Under a mapping airplane's camera tray goes a piece that closes the belly and holds the window. It drops out with the tray and slides over grass at landing, though pads nearby stand 2 mm lower.

Datum: the lens axis and the tray's underside. The belly opening has straight walls, with corners 46 mm either side at 79 ahead, 66 at 59 ahead, 66 at 45 behind and 46 at 87 behind. The belly lies 14 mm below the tray in the middle and curves up to about 3 mm at 66 out. The lens needs 66 mm clear through a glass disc of 72 x 1.1 mm, which the tray backs from above. Four M3 screws with 5.6 mm heads bear on the tray, 32 mm either side, at 71.5 ahead and 79.5 behind, and are turned from below. 2,000 a year.

The piece continues a curved belly and takes knocks, so I mould it in bead foam and glue it under the tray, which carries the real load. The mould parts at the glued face.

The edge keeps 0.3 mm from the opening at the top and 0.6 mm at the belly, so it slips in from below. The glass drops into a 72.4 mm seat from the tray's side and rests on a 3 mm ledge. The tray closes over it, so it can't fall out.

Below the ledge the rim slopes at 45°, from 66 mm to about 88 mm at the belly. A straight edge would dig into the grass, and would also cut into a wide lens's view. Four holes, 8 mm wide and opening downward, let the screw heads and a driver through to the tray. Two pockets, 44 mm wide, save foam ahead of and behind the window and leave a 6 mm floor.

CAD program (build123d, mm):

```python
"""Camera door, drawn in its place in the airplane: y runs toward the nose and z up.

The lens axis stands at x = 0, y = -170, and the tray's underside lies at z = 16.
"""

import math
from functools import cache
from build123d import *

BODY = [
    (383, 11, 60, 84, 72, 2, 2),
    (375, 20, 48, 96, 72, 2, 2.1),
    (355, 32, 34, 115, 73, 2.1, 2.3),
    (320, 46, 22, 136, 75, 2.1, 2.5),
    (270, 59, 11, 159, 78, 2.2, 2.8),
    (200, 71, 4, 181, 83, 2.3, 3.1),
    (120, 80, 0, 199, 89, 2.4, 3.4),
    (20, 86, 0, 211, 95, 2.5, 3.5),
    (-100, 88, 0, 210, 98, 2.7, 3.5),
    (-250, 84, 0, 204, 102, 2.8, 3.5),
    (-390, 77, 8, 195, 105, 2.8, 3.3),
    (-500, 70, 21, 183, 105, 2.7, 3.1),
    (-600, 63, 34, 163, 102, 2.7, 3),
    (-700, 51, 49, 144, 98, 2.6, 2.9),
    (-820, 29, 68, 122, 96, 2.4, 2.5),
    (-875, 20, 74, 112, 93, 2.2, 2.2),
    (-899, 10, 77, 99, 88, 2, 2),
]
PLAY = 0.2  # all round the glass
FOAM_DRAFT = 2
DRAFT = 0.6
FAR = 60  # well above the tray
SEAM = 0.3
PAD_T = 2
DOOR = [(46, -91), (66, -111), (66, -215), (46, -257)]
RAIL_Z = 22
RAIL_Y = (-93.5, -254.5)
RAIL_NUT = (32, 5)
LENS_Y, LENS_D, PANE = -170, 66, (72, 1.1)
STAND_T = 6  # thickness of the tray
PAYLOAD_TRAY_Z = RAIL_Z - STAND_T


def tan(degrees):
    return math.tan(math.radians(degrees))


def about(middle, size):
    return middle - size / 2, middle + size / 2


def both_sides(half):
    """A whole outline from its right half."""
    return [*half, *[(-u, v) for u, v in half[::-1]]]


def outline(points, r=0, grow=0):
    wire = Wire.make_polygon(points)
    wire = wire.offset_2d(grow, kind=Kind.INTERSECTION) if grow else wire
    return Face(wire).fillet_2d(r, wire.vertices()).outer_wire() if r else wire


def drafted(u, v, narrow, wide, plane=Plane.XY, r=0, angle=FOAM_DRAFT):
    """A pocket or rib that measures u by v at the height narrow, and opens toward the height wide."""
    ends = []
    for at, g in ((narrow, 0), (wide, abs(wide - narrow) * tan(angle))):
        u0, u1, v0, v1 = min(u) - g, max(u) + g, min(v) - g, max(v) + g
        ends.append(plane.offset(at) * outline([(u0, v0), (u1, v0), (u1, v1), (u0, v1)], r and r + g))
    return Solid.make_loft(ends, ruled=True)


def post(at, d, narrow, wide, plane=Plane.XY, angle=DRAFT):
    """A boss or cored hole of diameter d at the height narrow, with draft toward the height wide."""
    foot = Plane(plane.from_local_coords((*at, narrow)), z_dir=plane.z_dir * (wide - narrow))
    return Solid.make_cone(d / 2, d / 2 + abs(wide - narrow) * tan(angle), abs(wide - narrow), foot)


def bore(d, start, end):
    way = Vector(end) - Vector(start)
    return Solid.make_cylinder(d / 2, way.length, Plane(start, z_dir=way))


def between(rows, at):
    """The row at that place, on curves that pass through the given rows and never overshoot them."""
    rates = [[(v - u) / (b[0] - a[0]) for u, v in zip(a, b)] for a, b in zip(rows, rows[1:])]
    slopes = [rates[0], *([2 * p * q / (p + q) if p * q > 0 else 0 for p, q in zip(a, b)] for a, b in zip(rates, rates[1:])), rates[-1]]
    k = next((k for k in range(len(rates)) if (at - rows[k][0]) * (at - rows[k + 1][0]) <= 0), len(rates) - 1)
    h = rows[k + 1][0] - rows[k][0]
    t = (at - rows[k][0]) / h
    return tuple((1 + 2 * t) * (1 - t) ** 2 * a + t * (1 - t) ** 2 * h * p + t * t * (3 - 2 * t) * b + t * t * (t - 1) * h * q
                 for a, b, p, q in zip(rows[k], rows[k + 1], slopes[k], slopes[k + 1]))


def resampled(rows, count, crowd=None, span=None):
    """Rows for a loft, crowded toward "both" ends or toward the "tip", where the shape turns fastest."""
    start, end = span or (rows[0][0], rows[-1][0])
    share = {"both": lambda t: (1 - math.cos(math.pi * t)) / 2, "tip": lambda t: 1 - (1 - t) ** 2.5, None: lambda t: t}[crowd]
    return [between(rows, start + (end - start) * share(k / (count - 1))) for k in range(count)]


def oval(y, half, bottom, top, widest, full_above, full_below, x=0):
    """A section across the fuselage."""
    edges = []
    for rise, n in ((top - widest, full_above), (bottom - widest, full_below)):
        turns = [k * math.pi / 12 for k in range(13)]
        radii = [(abs(math.cos(t)) ** n + abs(math.sin(t)) ** n) ** (-1 / n) for t in turns]
        points = [(x + half * r * math.cos(t), y, widest + rise * r * math.sin(t)) for t, r in zip(turns, radii)]
        edges.append(Edge.make_spline(points, [(0, 0, way * rise * math.pi / 12) for way in (1, -1)], parameters=list(range(13)), scale=False))
    return Wire(edges)


@cache
def body_skin():
    return Solid.make_loft([oval(*row) for row in resampled(BODY, 34, "both")])


def tray_screws():
    return [(s * RAIL_NUT[0], y + inward * RAIL_NUT[1]) for y, inward in zip(RAIL_Y, (-1, 1)) for s in (1, -1)]


@cache
def camera_door_blank():
    """The belly under the payload tray. The window's rim slopes at 45 degrees, so that it rides over the ground."""
    edge = [Plane.XY.offset(z) * outline(both_sides(DOOR), grow=-gap) for z, gap in ((PAYLOAD_TRAY_Z, SEAM), (PAD_T, 2 * SEAM))]
    seat = PAYLOAD_TRAY_Z - PANE[1]
    with BuildPart() as door:
        add(body_skin())
        add(Solid.make_loft(edge, ruled=True), mode=Mode.INTERSECT)
        add(post((0, LENS_Y), LENS_D, seat - 2, 0, angle=45), mode=Mode.SUBTRACT)
        add([post(at, 8, PAYLOAD_TRAY_Z, 0, angle=FOAM_DRAFT) for at in tray_screws()], mode=Mode.SUBTRACT)
    return door.part


def camera_door_pockets():
    seat, floor = PAYLOAD_TRAY_Z - PANE[1], PAD_T + 6
    window = [bore(d, (0, LENS_Y, z), (0, LENS_Y, FAR)) for d, z in ((PANE[0] + 2 * PLAY, seat), (LENS_D, seat - 2))]
    return [*window, *[drafted(about(0, 44), y, floor, PAYLOAD_TRAY_Z + 1, r=5) for y in ((-97, -120), (-220, -251))]]


@cache
def make_camera_door():
    with BuildPart() as door:
        add(camera_door_blank())
        add(camera_door_pockets(), mode=Mode.SUBTRACT)
    return door.part


result = make_camera_door()
```
